A pump's steel shaft must stay dry where it passes through the mechanical seal, and the seal needs a surface that doesn't rust. Design the sleeve that gives both. Zero is the shaft's shoulder, 44.45 mm across, on the dry side. From there the seat is 34.92 mm in diameter, and the wheel's hub presses against the sleeve at 56 mm with about 15 kN from its screw.

The seal is made for a 44.45 mm shaft. Its rubber bellows grips and turns with the sleeve between 21 and 56 mm; its fixed seat, bored 46.45 mm, lies between 8 and 21 mm. Water stands at up to 9.4 bar on the wheel's side and must not creep along the shaft. Speed is 3,500 rpm. A worn sleeve has to come off in a repair shop. 500 a year.

Water may neither rust the sleeve nor pass under it. I turn it from 316 stainless tube and make the bore 34.88 mm, 0.04 mm smaller than the shaft. The shrink fit closes the leak path without a gasket and turns the sleeve with the shaft. Heating by 150 °C opens the bore by 34.9 x 0.000016 x 150 = 0.08 mm, enough to slide it on.

It is 56 mm long, so it fills the space from shoulder to hub and passes the screw's clamping force on. Outside it is ground to 44.45 mm, since the bellows must seal on that surface. The 0.8 mm chamfers lead the rubber on.

A shrunk sleeve needs something to pull on. A groove 4 mm wide, 3 mm from the dry end, lies outside the length that the bellows uses. It goes down to 40 mm diameter; the section left there carries 15,000/301 = 50 MPa.

CAD program (CadQuery, mm):

```python
"""Shaft sleeve."""

import cadquery as cq

SEAL_D = 44.45
SEAL_HEAD_D = 63.5
SLEEVE_SEAT_D = 34.92
SLEEVE_L = 56
SLEEVE = (SLEEVE_SEAT_D - 0.04, SEAL_D, SLEEVE_L, 0.8)
PULLER_GROOVE = (40, 3, 4)  # in the sleeve's dry end: diameter, place, width


def ring(bore, diameter, length, edge=0.0):
    part = cq.Workplane("XY").circle(diameter / 2).circle(bore / 2).extrude(length)
    if edge:
        part = part.edges("%CIRCLE").chamfer(edge)
    return part


diameter, place, width = PULLER_GROOVE
sleeve = ring(*SLEEVE).cut(
    ring(diameter, SEAL_HEAD_D, width).translate((0, 0, place))
)

result = sleeve
```
